- Carries a mower's alternator on the deck and lets its belt be fitted and tightened.
- Datum: alternator axis with a new belt fitted, x forward to the engine, z up from the deck.
- Travel from there: 28 mm forward, 13 mm back.
- Alternator: 4 kg, 120 mm in diameter, with a 44 mm spigot that reaches 3.5 mm below its face and two M8 threads at y ±50, bolted from below.
- Deck: two M8 studs at x 7.5, y ±74, 16 mm long, each with a collar 9 mm wide and 1 mm high. Slots along x, 20 mm wide for the alternator's bolt heads and 26 mm for its shaft, clear them over the whole travel.
- A fixed lug at x −59 guides an M8 screw along x, at y −104, z 21.
- The belt pulls forward with about 250 N.
- Engine vibration, wet grass; 500 needed yearly.

Everything sits on a flat deck, so the slide is a flat plate with two tabs bent up. I cut it from 4 mm S235: the alternator's spigot reaches 3.5 mm down and must not touch the deck.

Two slots take the deck's studs. Their centres allow 41 mm, the whole travel, and at 9.5 mm wide they pass over the studs' 9 mm collars, so the plate lies flat. Nuts on top clamp it, which means the belt can be set without reaching under the deck.

The tabs take the draw screws. They stand at y ±104, where a spanner gets past the alternator, and each is 34 mm wide. Even if one takes the whole 250 N, at 21 mm height, it bends at its root with 250 × 19 / 91 = 52 MPa. Once the nuts are tight, friction shares that load.

While they are slack, though, a single screw can't keep the plate square. It pulls 104 mm to one side of the belt, a couple of 250 × 0.104 = 26 N m, and two studs at the same x can't resist it: the plate turns by up to 4.7° in the slots' 0.5 mm of play, which can use up 8.5 mm of the 13 mm take-up and jam the slide. That is why there is a tab on each side of the belt, and why the plate reaches out to y ±121. The two screws are turned evenly, and each then pulls with 125 N.

The deck has a lug only at y −104, and the second tab is of no use without one of its own. I ask the deck's designer for it: the mirror image of the first, at x −59, y 104, with an M8 screw and nut like the first one's.

The plate is laser-cut and powder coated. Its front corners have an 8 mm radius.

The part in build123d (millimetres):

```python
"""Alternator slide. Lies on z = 0 and carries the alternator on its upper face; screws through its two tabs draw the belt tight, and two nuts clamp the slide from above."""

from build123d import *

SIDES = (-1, 1)
CLEAR = {3: 3.4, 4: 4.5, 5: 5.5, 6: 6.6, 8: 9, 10: 11, 12: 13}  # clearance holes
ALTERNATOR_PILOT = 44
ALTERNATOR_BOLT_Y = 50
SLIDE_IN, SLIDE_OUT = 28, 13  # to fit the belt and to take it up (ISO 155)
SLIDE_TRAVEL = SLIDE_IN + SLIDE_OUT
SLIDE_T, SLIDE_X, SLIDE_TAB, SLIDE_STUD_Y, SLIDE_SLOT = 4, (-32, 48), -41, 74, 9.5
DRAW_Y = 104  # a screw on each side of the belt keeps the plate square
DRAW_Z = 21
DRAW_W = 34


def outline(*corners):
    """A face through corners (x, y), or (x, y, radius) where one is rounded."""
    with BuildSketch() as face:
        Polygon(*[corner[:2] for corner in corners], align=None)
        for x, y, radius in (corner for corner in corners if len(corner) > 2):
            fillet(face.vertices().sort_by_distance((x, y, 0))[0], radius)
    return face.sketch


def folded(points, thickness, radius=None):
    """The section of a bent sheet that lies to the left of the line through points."""
    radius = radius or thickness
    ways = [(Vector(b) - Vector(a)).normalized() for a, b in zip(points, points[1:])]
    near, far = [], []
    for point, before, after in zip(points, [ways[0], *ways], [*ways, ways[-1]]):
        left = Vector(-before.Y - after.Y, before.X + after.X) * (thickness / (1 + before.dot(after)))
        turn = before.cross(after).Z
        radii = [(), ()] if abs(turn) < 1e-6 else [(radius + thickness,), (radius,)][::1 if turn > 0 else -1]
        near.append((*point, *radii[0]))
        far.append((point[0] + left.X, point[1] + left.Y, *radii[1]))
    return outline(*near, *far[::-1])


(rear, front), half = SLIDE_X, DRAW_Y + DRAW_W / 2
with BuildPart() as slide:
    with BuildSketch():
        add(outline((rear, -half), (front, -half, 8), (front, half, 8), (rear, half)))
        Circle(ALTERNATOR_PILOT / 2 + 0.2, mode=Mode.SUBTRACT)
        with Locations([(0, s * ALTERNATOR_BOLT_Y) for s in SIDES]):
            Circle(CLEAR[8] / 2, mode=Mode.SUBTRACT)
        with Locations([(0, s * SLIDE_STUD_Y) for s in SIDES]):
            SlotCenterToCenter(SLIDE_TRAVEL, SLIDE_SLOT, mode=Mode.SUBTRACT)
    extrude(amount=SLIDE_T)
    with BuildSketch(*[Plane.XZ.offset(s * DRAW_Y) for s in SIDES]):
        add(folded([(SLIDE_TAB, DRAW_Z + 13), (SLIDE_TAB, 0), (rear, 0)], SLIDE_T))
    extrude(amount=DRAW_W / 2, both=True)
    with BuildSketch(Plane.YZ.offset(SLIDE_TAB)):
        with Locations([(s * DRAW_Y, DRAW_Z) for s in SIDES]):
            Circle(CLEAR[8] / 2)
    extrude(amount=SLIDE_T, mode=Mode.SUBTRACT)

result = slide.part
```
